Each of a rover's six wheels needs an outer support, 180 a year, that holds a sealed ball bearing of 20 x 27 x 4 mm against about 25 N across the axle and 13 N outward. From the axle at mid-tread (y outward, z up), the bearing lies at y = 27 to 31 on a 20 mm neck of the turning hub, whose 34.8 mm body ends at y = 25; the tyre is 94 mm in diameter and 42 wide, and the wheel's spokes reach out to y = 21. The support joins an inner leg that reaches over the tyre, with its top at z = 64.8 as far as y = -4 and at z = 60 from there to y = 13, and an upright key, 14 mm wide, from y = -4 to 4; one screw into that key draws both up against a post at z = 65, whose socket, 14.3 mm wide and 12.5 deep, is open to y = 8, with its two outer corners cut off by 2.6 mm. Grit and dry dust are usual.

The leg rises outside the tyre, bends over it and laps onto the inner leg. A notch fits round the inner leg's key, and a short tenon of its own fills the rest of the post's socket. The one screw thus clamps both legs, and neither can twist.

The outward push bends the upright. It is 26 mm wide and 10 thick, pocketed from inside to leave a 2.6 mm web and two 4 mm edges. At the top of the pocket 13 N × 45 mm gives about 3.5 MPa, little for PLA. The lap bears more, as it is only 5 mm thick: at y = 13, 13 N × 62.5 mm and an upward 25 N × 16 mm add up to 1210 N mm, or about 11 MPa. That pulls across the print's layers, where PLA breaks at some 25 MPa. The plain section would hold about twice over, but the sharp corner under the lap is the leg's weakest place: it raises the stress about 2.2 times, to some 25 MPa, and leaves no margin. The step beside the inner leg's end must move out from y = 13.2 to 14.7 and its corner get a 1.5 mm radius, which still clears the inner leg. The factor then falls to about 1.3 and the peak to some 15 MPa. The inner face clears the tyre by 5.6 mm.

The bearing's seat is bored to 27.03 mm, a sliding fit, so the leg draws off and leaves the bearing on the wheel. Its floor takes the outward push. A skirt surrounds the turning hub with a 0.6 mm gap and keeps coarse grit from the bearing.

It prints outer face down, with the seat open upward for boring. The boss stands 0.4 mm proud of the upright and lies on the bed alone, so the upright, the bend and the tenon need support.

CAD program (build123d, mm):

```python
"""Fork outer leg."""

import math
from build123d import *

WALL = 2
SEAM = 0.2
PRESS = 0.03
B6704 = (20, 22.4, 27, 4)
WHEEL_W = 42
HUB_R = 17.4
HUB_TOP = 25
WHEEL_BEARINGS = (-4, 27)
FORK_W = 26
FORK_TOP = 65
FORK_T = 10
FORK_OUT = 36.6
FORK_BEND = 20
OUTER_BOSS_R = 19.6
TENON_W, TENON_Y, TENON_H, TENON_CORNER, LAP_END = 14, (-4, 4, 8), 12, 2.6, 13
CUT = Mode.SUBTRACT


def side_plane(y):
    """Sketch plane across the rover at y: its coordinates are (x, z)."""
    return Plane.XZ.offset(-y)


def block(xs, ys, zs, mode=Mode.ADD):
    with Locations((sum(xs) / 2, sum(ys) / 2, sum(zs) / 2)):
        Box(*(abs(b - a) for a, b in (xs, ys, zs)), mode=mode)


def round_y(at, d, ys, mode=Mode.ADD):
    with Locations((at[0], sum(ys) / 2, at[1])):
        Cylinder(d / 2, abs(ys[1] - ys[0]), rotation=(90, 0, 0), mode=mode)


def outline(points, radius=0):
    """A polygon, with rounded corners if a radius is given."""
    turn = sum(a[0] * b[1] - a[1] * b[0] for a, b in zip(points, [*points[1:], points[0]]))
    with BuildSketch() as sketch:
        Polygon(*(points if turn > 0 else points[::-1]), align=None)
        if radius:
            fillet(sketch.vertices(), radius)
    return sketch.sketch


def across(sketch, ys, mode=Mode.ADD):
    """Extrudes an (x, z) sketch from one y to the other."""
    extrude(side_plane(min(ys)) * sketch, abs(ys[1] - ys[0]), dir=(0, 1, 0), mode=mode)


def upright(sketch, zs, mode=Mode.ADD):
    """Extrudes an (x, y) sketch from one z to the other."""
    extrude(Plane.XY.offset(min(zs)) * sketch, abs(zs[1] - zs[0]), dir=(0, 0, 1), mode=mode)


def turned_y(profile, at=(0, 0), mode=Mode.ADD):
    """Revolves an (r, y) profile about an axis across the rover."""
    origin = (at[0], 0, at[1])
    revolve(Plane(origin, (0, 0, -1), (1, 0, 0)) * outline(profile), Axis(origin, (0, 1, 0)), mode=mode)


def seat(d, mouth, floor):
    """The (r, length) profile of a bore with a lead-in at its mouth."""
    lead = math.copysign(0.5, floor - mouth)
    return [(0, mouth), (d / 2 + 0.5, mouth), (d / 2, mouth + lead), (d / 2, floor), (0, floor)]


def tenon(start, play=0):
    """The plan of a fork's tenon from that y outward; its outer corners are cut off, so that the socket prints without support."""
    half, end = TENON_W / 2 + play, TENON_Y[2] + play
    return outline([(-half, start), (half, start), (half, end - TENON_CORNER), (half - TENON_CORNER, end), (TENON_CORNER - half, end), (-half, end - TENON_CORNER)])


under, lap, inner = FORK_TOP - FORK_T, FORK_TOP - FORK_T / 2, FORK_OUT - FORK_T
with BuildPart() as leg:
    with BuildSketch(Plane.YZ) as section:
        add(outline([(inner, 0), (FORK_OUT, 0), (FORK_OUT, FORK_TOP), (TENON_Y[0] + SEAM, FORK_TOP), (TENON_Y[0] + SEAM, lap), (LAP_END + SEAM, lap), (LAP_END + SEAM, under), (inner, under)]))
        fillet(section.vertices().sort_by_distance((FORK_OUT, FORK_TOP, 0))[0], FORK_BEND)
        fillet(section.vertices().sort_by_distance((inner, under, 0))[0], FORK_BEND - FORK_T)
    extrude(amount=FORK_W / 2, both=True)
    outside = [e for f in leg.faces().filter_by(Axis.X) for e in f.edges() if e.length > 15 and (e.center().Y > FORK_OUT - FORK_BEND / 3 or e.center().Z > FORK_TOP - 0.1)]
    chamfer(outside, 0.6)
    skirt = WHEEL_W / 2 + 1
    turned_y([(HUB_R + 0.6, skirt), (OUTER_BOSS_R, skirt), (OUTER_BOSS_R, FORK_OUT - 5), (OUTER_BOSS_R - 4, FORK_OUT + 0.4), (0, FORK_OUT + 0.4), (0, HUB_TOP + 0.8), (HUB_R + 0.6, HUB_TOP + 0.8)])
    upright(tenon(TENON_Y[1]), (FORK_TOP - 1, FORK_TOP + TENON_H - 2))
    chamfer(leg.faces().sort_by(Axis.Z)[-1].edges(), 0.6)
    block((-TENON_W / 2 - SEAM, TENON_W / 2 + SEAM), TENON_Y[:2], (under, FORK_TOP + 1), CUT)
    across(outline([(-9, 23), (9, 23), (9, FORK_TOP - FORK_BEND), (-9, FORK_TOP - FORK_BEND)], 3), (inner, FORK_OUT - 2.6), CUT)
    # 6704 bearing
    floor = WHEEL_BEARINGS[1] + B6704[3]
    turned_y(seat(B6704[2] + PRESS, HUB_TOP + 0.8, floor), mode=CUT)
    round_y((0, 0), B6704[2] - 2.4, (HUB_TOP + 1, FORK_OUT - WALL), CUT)

result = leg.part
```
